- Base of a linear actuator's gearbox: carries screw bearings, gear pins, motor and tube. 20,000 a year.
- Datum: screw axis; z = 0 at the housing joint, rod toward +z.
- Housing outline: 40 high; R20 about (-36, 0); flat end at x = 20.8 with 8 x 9.5 bevels.
- Two 8 x 19 x 7 thrust bearings, seated at z = 6.5 (pull) and 10.8 (push); a 10 mm bush, 4 long, between.
- Fixed 3 mm gear pins, 4 deep: (-18.46, -5.29), (-27.17, 8.13).
- Motor at (-36, 0): 38 mm face, 13 mm pilot, gasket at z = 6.5, M3 screws at y = ±12.5.
- Tube from z = 5: R15 drawn to a flat at x = 19, 18 wide; bore R13.5 drawn to a flat at x = 17.8, 15.8 wide; ST2.9 screws at (-11.4, ±10), (9.5, ±10), with R2.4 splines round all four inside and R3.3 ribs round the first two outside.
- M3 cover screws, entering at least 5 mm: (11.4, ±15.5), (-51.7, 0).
- Plugs pass: 5.2 x 10.2 at (-44.7, -7.5), turned 41°; 5.2 x 13.3 at (14.9, 0), followed by a wire duct that stays there, 13.6 wide, from x = 15.3 to 17.7.
- Gears run against z = 0.
- Thrust ±2000 N, peak 2500.

Bearings, pins, motor and tube must keep their places relative to one another, so I put them all on one die casting in A380 and mill the seats in two set-ups, from the joint and from the tube's side. The casting has 1.2° of draft outside and 0.8 mm of stock on the joint.

The plate is 5 mm thick. A hub stands on it for the bearings, with a 4.3 mm web between their seats. In shear round the 19 mm seat that web sees 2500/(π x 19 x 4.3) = 10 MPa at the peak. Bending is worse: the balls press on a 13.5 mm circle, 2.75 mm inside the seat's edge, which gives 6 x 2500 x 2.75/(π x 19 x 4.3²) = 37 MPa, against a yield of about 160 MPa. A collar 12.5 mm high holds the tube with 0.1 mm of play at its foot, so the tube's screws don't have to locate it.

Gears run close to the joint face, so the motor's and tube's screws are countersunk there. The corner cover screws need more thread than a 5 mm plate gives with a blind hole; two small bosses on the far side let me tap 5.8 mm and drill 6.7.

The wire duct doesn't quite fit its window as drawn. At z = 5 its square edges, at (17.7, ±6.8), lie 0.64 mm from the centres of the window's R0.6 corners, so they foul by 0.04 mm. Those corners must come down to R0.3, which clears the edges by 0.08 mm.

The model, in build123d:

```python
"""Gear plate."""

import math
from build123d import *

SEAM = 57.5  # the housing joint; like SEAT_END and TUBE_START, measured along the rod from the actuator's rear pin
PLATE = 5
SEAT_END = 75
TUBE_START = SEAM + PLATE
BOX_HALF = 20  # half the gearbox's height, at the seam
BOX_END = 20.8  # from the rod's axis to the flat end
BOX_BEVEL = (8, 9.5)
MOTOR_Y = -36
STOCK, SEAM_STOCK = 0.3, 0.8  # on machined faces of the castings; their gates lie in the stock at the seam
GRIP, BEARING_GRIP = 0.02, 0.01  # interference of bushes and pins, and of the thrust bearings' washers, in their seats
EDGE = 0.3  # broken edges and lead-ins
OUTER_DRAFT = 1.2
CORE_DRAFT = 2.5
PIN_DRAFT = 2  # cored holes
BRIDGE_WIDTH = 30  # of the rib that joins the motor's pad to the tube seat
CORNER_SCREWS = [(11.4, 15.5), (11.4, -15.5)]
APEX_SCREW = (MOTOR_Y - 15.7, 0)
PIP_D, PIP_HEIGHT, PIP_TAPPED, PIP_DRILLED = 5.6, 3.3, 5.8, 6.7
M3, M3_DRILL, M3_CLEAR, M3_SINK = 3, 2.5, 3.4, 6.9
TUBE_R = 15
TUBE_FLAT, TUBE_FLAT_HALF = 19, 9
RIB_R = 3.3
PORTS = [(-11.4, 10), (-11.4, -10)]
INNER_PORTS = [(9.5, 10), (9.5, -10)]  # they hold the tube's flat side down on the plate
TUBE_SCREWS = [*PORTS, *INNER_PORTS]
SPLINE_R = 2.4
ST29_CLEAR = 3.2
ST29_SINK = 6.5
SEAT_R, SEAT_CORNER = 17.6, 10.2
SEAT_SIDE, SEAT_SIDE_HALF, SEAT_SIDE_R = -16.7, 16.4, 4.5
SEAT_PLAY, SEAT_DRAFT = 0.1, 1
SLIDE_PLAY = 0.2  # between the hub and the tube's splines
THRUST_D = 19
JOURNAL_BUSH_D = 10
HUB_D, HUB_HEIGHT, HUB_RIM = 25.3, 10.8, 1.3
HUB_POCKET, HUB_SEAT, HUB_DEPTH = 20.4, 2, 6.5  # room for the pull bearing, and the length of its seat
STAGE_1 = (0.6, 11, 29, 0.4)
STAGE_2 = (0.8, 12, 28, 0.4)
STAGE_3 = (0.8, 12, 36, 0.4)
AXLE_D = 3
AXLE_DRILL = 2.8
AXLE_REAMED = 4.2
AXLE_DRILLED = 4.8
SECOND_ANGLE = 196  # of the second gear's pin, about the screw


def centres(stage):
    return stage[0] * (stage[1] + stage[2]) / 2


def polar(origin, radius, angle):
    return origin[0] + radius * math.cos(math.radians(angle)), origin[1] + radius * math.sin(math.radians(angle))


def heading(a, b):
    return math.degrees(math.atan2(b[1] - a[1], b[0] - a[0]))


SCREW_AT, MOTOR_AT = (0, 0), (MOTOR_Y, 0)
SECOND_AT = polar(SCREW_AT, centres(STAGE_3), SECOND_ANGLE)
GEAR_SPAN = math.dist(MOTOR_AT, SECOND_AT)
FIRST_ANGLE = heading(MOTOR_AT, SECOND_AT) + math.degrees(math.acos((centres(STAGE_1) ** 2 + GEAR_SPAN**2 - centres(STAGE_2) ** 2) / (2 * centres(STAGE_1) * GEAR_SPAN)))
FIRST_AT = polar(MOTOR_AT, centres(STAGE_1), FIRST_ANGLE)
MOTOR_D = 38
MOTOR_PAD = 1.5
PILOT_D = 13
MOUNT_SCREWS = [(0, 12.5), (0, -12.5)]
LEAD_RADIUS = 11.5
LEAD_ANGLE = 221
MOTOR_WINDOW = (5.7, 10.8)  # the motor's plug passes it
STRIP_WINDOW, STRIP_WINDOW_Y = (5.8, 14), 14.9  # the second plug passes it, and then the wire duct
UP = (Align.CENTER, Align.CENTER, Align.MIN)
DOWN = (Align.CENTER, Align.CENTER, Align.MAX)


def up(z):
    return Plane.XY.offset(z)


def down(z):
    return Plane((0, 0, z), x_dir=(1, 0, 0), z_dir=(0, 0, -1))


def rise(height, angle):
    return height * math.tan(math.radians(angle))


def from_motor(points):
    return [(MOTOR_Y + x, y) for x, y in points]


def window(size, grow=0):
    with BuildSketch() as opening:
        RectangleRounded(size[0] + 2 * grow, size[1] + 2 * grow, 0.6 + grow)
    return opening.sketch


def motor_window(centre=MOTOR_AT):
    return Location(polar(centre, LEAD_RADIUS, LEAD_ANGLE), LEAD_ANGLE)


def box_outline(inset=0):
    """The gearbox seen along the rod: round at the motor, with two bevelled corners at the tube."""
    slope = math.atan2(BOX_BEVEL[1], BOX_BEVEL[0])
    half, end = BOX_HALF - inset, BOX_END - inset
    top = BOX_END - BOX_BEVEL[0] - inset * math.tan(slope / 2)
    side = BOX_HALF - BOX_BEVEL[1] - inset * math.tan(math.pi / 4 - slope / 2)
    with BuildSketch() as outline:
        with BuildLine():
            Polyline((MOTOR_Y, -half), (top, -half), (end, -side), (end, side), (top, half), (MOTOR_Y, half))
            ThreePointArc((MOTOR_Y, half), (MOTOR_Y - half, 0), (MOTOR_Y, -half))
        make_face()
    return outline.sketch


def teardrop(radius, flat, half):
    """A circle drawn out along two tangents to a flat."""
    angle = heading((0, 0), (flat, half)) + math.degrees(math.acos(radius / math.hypot(flat, half)))
    with BuildSketch() as drop:
        with BuildLine():
            Polyline(polar((0, 0), radius, -angle), (flat, -half), (flat, half), polar((0, 0), radius, angle))
            ThreePointArc(polar((0, 0), radius, angle), (-radius, 0), polar((0, 0), radius, -angle))
        make_face()
    return drop.sketch


def tube_outline(grow=0):
    with BuildSketch() as outline:
        add(teardrop(TUBE_R + grow, TUBE_FLAT + grow, TUBE_FLAT_HALF + 0.7 * grow))
        with Locations(PORTS):
            Circle(RIB_R + grow)
        fillet([v for v in outline.vertices() if v.X < 0 and abs(v.Y) > 1 and abs(math.hypot(v.X, v.Y) - TUBE_R - grow) < 0.01], 0.8)
        fillet(outline.vertices().group_by(Axis.X)[-1], 1 + grow)
    return outline.sketch


def seat_outline():
    with BuildSketch() as outline:
        add(teardrop(SEAT_R, BOX_END - rise(PLATE, OUTER_DRAFT), SEAT_CORNER))
        with Locations((SEAT_SIDE, 0)):
            Rectangle(5, 4 * SEAT_R, align=(Align.MAX, Align.CENTER), mode=Mode.SUBTRACT)
            RectangleRounded(-SEAT_SIDE, 2 * SEAT_SIDE_HALF, SEAT_SIDE_R, align=(Align.MIN, Align.CENTER))
    return outline.sketch


def disc(diameter, bore=0):
    with BuildSketch() as section:
        Circle(diameter / 2)
        if bore:
            Circle(bore / 2, mode=Mode.SUBTRACT)
    return section.sketch


def drafted(plane, section, depth, angle, blend):
    """A core or boss that narrows from its section on the plane, with its far edge rounded."""
    with BuildPart() as body:
        extrude(plane * section, depth)
        draft(body.faces().filter_by(plane, reverse=True), plane, angle)
        fillet(body.faces().sort_by(Axis(plane.origin, plane.z_dir))[-1].edges(), blend)
    return body.part


def half_section(points):
    """Half the section of a turned piece, from (radius, z) corners."""
    with BuildSketch(Plane.XZ) as section:
        with BuildLine():
            Polyline(points, close=True)
        make_face()
    return section.sketch


def gear_plate_casting():
    """Z = 0 is the seam; the tube seat, bearing hub and motor pad stand toward +Z."""
    seat_height = SEAT_END - TUBE_START
    with BuildPart() as plate:
        extrude(up(-SEAM_STOCK) * box_outline(-rise(SEAM_STOCK, OUTER_DRAFT)), PLATE + SEAM_STOCK, taper=OUTER_DRAFT)
        add(drafted(up(PLATE), seat_outline(), seat_height, OUTER_DRAFT, EDGE))
        with BuildSketch(up(PLATE)):
            with Locations(MOTOR_AT):
                Circle(MOTOR_D / 2 + 0.1)
                Rectangle(-MOTOR_Y - TUBE_R / 2, BRIDGE_WIDTH, align=(Align.MIN, Align.CENTER))
        extrude(amount=MOTOR_PAD, taper=3)
        with Locations(CORNER_SCREWS):
            add(drafted(up(PLATE), disc(PIP_D), PIP_HEIGHT, 3, 0.6))
        extrude(up(PLATE) * tube_outline(SEAT_PLAY), seat_height, taper=-SEAT_DRAFT, mode=Mode.SUBTRACT)
        with BuildSketch(up(PLATE)):
            Circle(HUB_D / 2)
            with Locations(INNER_PORTS):
                Circle(SPLINE_R + SLIDE_PLAY, mode=Mode.SUBTRACT)
            with Locations((STRIP_WINDOW_Y - 0.2, 0)):
                Rectangle(*STRIP_WINDOW, mode=Mode.SUBTRACT)
        extrude(amount=HUB_HEIGHT + HUB_RIM - PLATE, taper=CORE_DRAFT)
        with BuildSketch(down(HUB_HEIGHT + HUB_RIM)):
            Circle(THRUST_D / 2 - STOCK)
        extrude(amount=HUB_RIM - STOCK, taper=CORE_DRAFT, mode=Mode.SUBTRACT)
        pocket, seat, bore, lead_in, floor = HUB_POCKET / 2, THRUST_D / 2 - STOCK, JOURNAL_BUSH_D / 2 - STOCK, HUB_DEPTH - HUB_SEAT - 1, HUB_DEPTH - STOCK
        revolve(half_section([
            (0, -SEAM_STOCK), (pocket, -SEAM_STOCK), (pocket - rise(SEAM_STOCK + lead_in, CORE_DRAFT), lead_in), (seat, lead_in + 1.5), (seat - 0.1, floor),
            (bore, floor), (bore - 0.2, HUB_HEIGHT + STOCK), (0, HUB_HEIGHT + STOCK),
        ]), Axis.Z, mode=Mode.SUBTRACT)
        with BuildSketch(up(-SEAM_STOCK)):
            with Locations(MOTOR_AT):
                Circle(PILOT_D / 2 - STOCK)
        extrude(amount=SEAM_STOCK + PLATE + MOTOR_PAD, taper=CORE_DRAFT, mode=Mode.SUBTRACT)
        for place, size, depth in ((motor_window(), MOTOR_WINDOW, SEAM_STOCK + PLATE + MOTOR_PAD), (Location((STRIP_WINDOW_Y, 0)), STRIP_WINDOW, SEAM_STOCK + PLATE)):
            with BuildSketch(up(-SEAM_STOCK)):
                with Locations(place):
                    add(window(size, rise(depth, PIN_DRAFT)))
            extrude(amount=depth, taper=PIN_DRAFT, mode=Mode.SUBTRACT)
    return plate.part


with BuildPart() as plate:
    add(gear_plate_casting())
    split(bisect_by=Plane.XY)
    chamfer(plate.faces().sort_by(Axis.Z)[0].outer_wire().edges(), EDGE)
    Cylinder((THRUST_D - BEARING_GRIP) / 2, HUB_DEPTH, align=UP, mode=Mode.SUBTRACT)  # seats of the two F8-19M bearings' housing washers, M7
    with Locations(down(HUB_DEPTH)):  # seat of the wrapped bush, H7
        CounterSinkHole(JOURNAL_BUSH_D / 2, JOURNAL_BUSH_D / 2 + EDGE, HUB_HEIGHT, 90)
    with Locations(up(HUB_HEIGHT + HUB_RIM)):
        Cylinder((THRUST_D - BEARING_GRIP) / 2, HUB_RIM, align=DOWN, mode=Mode.SUBTRACT)
        Cone(THRUST_D / 2 - EDGE, THRUST_D / 2 + EDGE, 2 * EDGE, align=DOWN, mode=Mode.SUBTRACT)
    for at, diameter, sink, depth in (
        (MOTOR_AT, PILOT_D, PILOT_D + 2 * EDGE, PLATE + MOTOR_PAD),
        *[(at, AXLE_D - GRIP, AXLE_D + 2 * EDGE, AXLE_REAMED) for at in (FIRST_AT, SECOND_AT)],
        *[(at, M3, M3 + 2 * EDGE, PIP_TAPPED) for at in CORNER_SCREWS],
        (APEX_SCREW, M3, M3 + 2 * EDGE, PLATE + MOTOR_PAD),
        *[(at, M3_CLEAR, M3_SINK, PLATE + MOTOR_PAD) for at in from_motor(MOUNT_SCREWS)],
        *[(at, ST29_CLEAR, ST29_SINK, PLATE) for at in TUBE_SCREWS],
    ):
        with Locations(Location(at) * Location(down(0))):
            CounterSinkHole(diameter / 2, sink / 2, depth, 90)
    with Locations(FIRST_AT, SECOND_AT):
        Cylinder(AXLE_DRILL / 2, AXLE_DRILLED, align=UP, mode=Mode.SUBTRACT)
    with Locations(CORNER_SCREWS):
        Cylinder(M3_DRILL / 2, PIP_DRILLED, align=UP, mode=Mode.SUBTRACT)

result = plate.part
```
